- Turns a piston's downward pull into the closing of two vise jaws: 17 mm down moves each jaw 3 mm inward.
- Datum: vise axis, table face z 0, piston raised.
- Jaws, one each side: T-slots 28 mm wide behind 18 mm neck slots; flanks at x 32 and 45 at z 46, leaning 10 degrees toward the axis going up. Grease comes from two 2.5 mm holes in each T-slot's back, at y ±7 and z 61, and must reach the clamping flanks.
- Body: guide's floor at z 46, with a pit for the hooks, 89 x 30 mm with 6.5 mm corner radii, down to 40.5; guide pocket 22 x 72 mm from z 62 down to 40.5; stem bore 28 mm from z 40.5 to 35, its seal groove from z 39.1 to 36.4.
- Piston disc: face at z 35, spigot 19.97 mm diameter and 16 long, M10 thread in its top.
- Cover plates above, underside z 77.
- Pull 12.3 kN; 25.8 kN on each jaw. A 5 kN cut may load one jaw more than the other.
- Chuck grease; over a million cycles.
- 600 a year.

Hooks and stem in one piece leave no joint between them. The stem is turned and the wedge milled from one slug of 16MnCr5, then case-hardened and ground where it slides.

Each hook is 27 mm wide on a 13 mm neck, 18.7 mm high. The neck carries 25,800 / (13 x 18.7) = 106 MPa. Its roots are 4 mm reamed holes, since over a million cycles the notch governs. The clamping flanks fall 1 in 400 toward the top, so a tipping jaw bears on their whole height.

Two cheeks, 21.97 x 71.97 mm over both, take the unequal jaw load in the pocket, with 0.03 mm of play.

The 27.96 mm stem has a round undercut for the grinding wheel. With the piston down it ends at z 39.5, just above the seal's groove. A ground 20 mm bore centres the disc, and the M10 screw enters from above with its head sunk in the wedge.

The model, in build123d:

```python
"""Wedge piston. Hooks, cheeks and stem in one. The origin is on the vise's axis at the wedge's underside, z 57.9 in the vise with the piston raised."""

import math
from build123d import *

FLOOR_Z = 46
ENTRY = 0.5  # lead-in of the cheeks and hooks
PLAY = 0.04  # between ground faces that slide
STROKE = 17
SEAT_Z = 7
SEAL_ANGLE = 20
STEM_LEAD = 1.5
DISC_T = 11
CEILING_Z = SEAT_Z + DISC_T + STROKE
STEM_BORE = 28
WEB_T = 5.5
STEM_D = STEM_BORE - PLAY
PILOT_D = 20
PILOT_MOUTH_D = 22.4
PILOT_LEAD = 3.3
PILOT_DEPTH, RUN_OUT, RUN_OUT_R = 17, 0.1, 0.8  # the bore ends in a round run-out for the grinder
UNDERCUT = 0.3
UNDERCUT_R = 0.8
PISTON_SINK_D, PISTON_SINK = 17, 10.5
WEDGE_ANGLE = 10
TAN_WEDGE, COS_WEDGE = math.tan(math.radians(WEDGE_ANGLE)), math.cos(math.radians(WEDGE_ANGLE))
FLANK_X = 32
BACK_X = 45
NECK_W, NECK_SLOT_W, HOOK_SLOT_W, HOOK_GAP, HOOK_CORNER = 13, 18, 28, 0.5, 3
FLANK_FALL = 1 / 400  # the hooks' clamping flanks are ground to fall away toward the top, so that a jaw that tips under load bears on their whole height
ROOT_D, ROOT_UNDERCUT = 4, 0.1  # reamed holes round the roots of hooks and T-slots; the grinding wheel runs out into them
ROOT_OFF = (ROOT_D / 2 - ROOT_UNDERCUT) / COS_WEDGE
WEDGE_H, WEDGE_GAP = 18.7, 0.4
PIT_Z = CEILING_Z + WEB_T
WEDGE_Z = PIT_Z + WEDGE_GAP + STROKE
STEM_L = WEDGE_Z - CEILING_Z
POCKET_L, POCKET_W, CHEEK_PLAY, CHEEK_CORNER = 22, 72, 0.03, 3.5
NECK_RELIEF_D = 9
OUTLET_Y = 7
OUTLET_Z = 61
HOOK_WAY_D = 2
CLEAR = {5: 5.5, 6: 6.6, 10: 11}
UP = (Align.CENTER, Align.CENTER, Align.MIN)
CUT = Mode.SUBTRACT


def on_wedge(x, z):
    """Where a face of the open jaw that starts at x on the guide's floor lies at height z."""
    return x - (z - FLOOR_Z) * TAN_WEDGE


SEAL_LEAD = math.tan(math.radians(SEAL_ANGLE))
HOOK_IN_X, HOOK_OUT_X, HOOK_W = on_wedge(FLANK_X, WEDGE_Z) + PLAY / 2, on_wedge(BACK_X, WEDGE_Z) - PLAY / 2, HOOK_SLOT_W - 2 * HOOK_GAP
TAN_FLANK = TAN_WEDGE - FLANK_FALL
CHEEK_X, CHEEK_Y = (POCKET_L - CHEEK_PLAY) / 2, (POCKET_W - CHEEK_PLAY) / 2
HOOK_ROOT = (HOOK_IN_X - ROOT_OFF, (NECK_W + ROOT_D) / 2)
NECK_ROOT = (CHEEK_X - UNDERCUT + NECK_RELIEF_D / 2, (NECK_W + NECK_RELIEF_D) / 2)
HOOK_WAYS = [(Vector(HOOK_OUT_X - (OUTLET_Z - WEDGE_Z) * TAN_WEDGE, s * OUTLET_Y, OUTLET_Z - WEDGE_Z),
              Vector(HOOK_IN_X - WEDGE_H / 2 * TAN_WEDGE, s * (NECK_SLOT_W + HOOK_W) / 4, WEDGE_H / 2)) for s in (-1, 1)]  # from its back to the middle of each flank

r, pilot, end = STEM_D / 2, PILOT_D / 2, -STEM_L
relief, slant = r - UNDERCUT + UNDERCUT_R, dict(amount=WEDGE_H / COS_WEDGE, dir=(-TAN_WEDGE, 0, 1))
with BuildPart() as piston:
    # One hook with its neck, roots and grease ways
    with BuildSketch() as plan:
        with Locations((HOOK_IN_X, 0)):
            Rectangle(HOOK_OUT_X - HOOK_IN_X, HOOK_W, align=(Align.MIN, Align.CENTER))
        chamfer(plan.vertices().group_by(Axis.X)[-1], HOOK_CORNER)
    extrude(**slant)
    with BuildSketch(Plane.XZ):  # the clamping flanks' fall
        Polygon((0, 0), (HOOK_IN_X, 0), (HOOK_IN_X - WEDGE_H * TAN_FLANK, WEDGE_H), (0, WEDGE_H), align=None)
    extrude(amount=HOOK_W, both=True, mode=CUT)
    chamfer(piston.edges().group_by(Axis.Z)[0].filter_by(Axis.Y), ENTRY)
    with BuildSketch():
        with Locations((HOOK_ROOT[0], 0)):
            Rectangle(HOOK_ROOT[0] - CHEEK_X, NECK_W, align=(Align.MAX, Align.CENTER))
            Rectangle(ROOT_D, 2 * HOOK_ROOT[1], align=(Align.MIN, Align.CENTER))
    extrude(**slant)
    with Locations(*[Location((HOOK_ROOT[0], s * HOOK_ROOT[1], 0), (0, -WEDGE_ANGLE, 0)) for s in (-1, 1)]):
        Cylinder(ROOT_D / 2, 3 * WEDGE_H, mode=CUT)
    for start, flank in HOOK_WAYS:
        with Locations(Plane((start + flank) / 2, z_dir=flank - start)):
            Cylinder(HOOK_WAY_D / 2, (flank - start).length + HOOK_WAY_D, mode=CUT)
    mirror(about=Plane.YZ)

    # Cheeks with their lead-in, and the hub between the necks
    with BuildSketch(Plane.XY.offset(ENTRY)) as cheeks:
        Rectangle(2 * CHEEK_X, 2 * CHEEK_Y)
        chamfer(cheeks.vertices(), CHEEK_CORNER)
    extrude(amount=WEDGE_H - ENTRY)
    extrude(cheeks.sketch, amount=-ENTRY, taper=45)
    Box(2 * CHEEK_X, HOOK_W, ENTRY, align=UP)  # the lead-in ends beside the stem
    Box(2 * NECK_ROOT[0], 2 * NECK_ROOT[1], WEDGE_H, align=UP)

    # Stem, with its seal's lead-in and a round undercut for the grinder
    with BuildSketch(Plane.XZ):
        Polygon((0, end), (r - STEM_LEAD * SEAL_LEAD, end), (r, end + STEM_LEAD), (r, -UNDERCUT_R), (relief, -UNDERCUT_R), (relief, 0), (0, 0), align=None)
        with Locations((relief, -UNDERCUT_R)):
            Circle(UNDERCUT_R, mode=CUT)
    revolve(axis=Axis.Z)
    with GridLocations(2 * NECK_ROOT[0], 2 * NECK_ROOT[1], 2, 2):
        Cylinder(NECK_RELIEF_D / 2, 2 * WEDGE_H, mode=CUT)
    with BuildSketch(Plane.XZ):  # the bore for the disc's spigot
        inner, floor = pilot + RUN_OUT - RUN_OUT_R, end + PILOT_DEPTH
        Polygon((0, end), (PILOT_MOUTH_D / 2, end), (pilot, end + PILOT_LEAD), (pilot, floor - RUN_OUT_R), (inner, floor), (0, floor), align=None)
        with Locations((inner, floor - RUN_OUT_R)):
            Circle(RUN_OUT_R)
    revolve(axis=Axis.Z, mode=CUT)
    with Locations((0, 0, WEDGE_H)):
        CounterBoreHole(CLEAR[10] / 2, PISTON_SINK_D / 2, PISTON_SINK)

result = piston.part
```
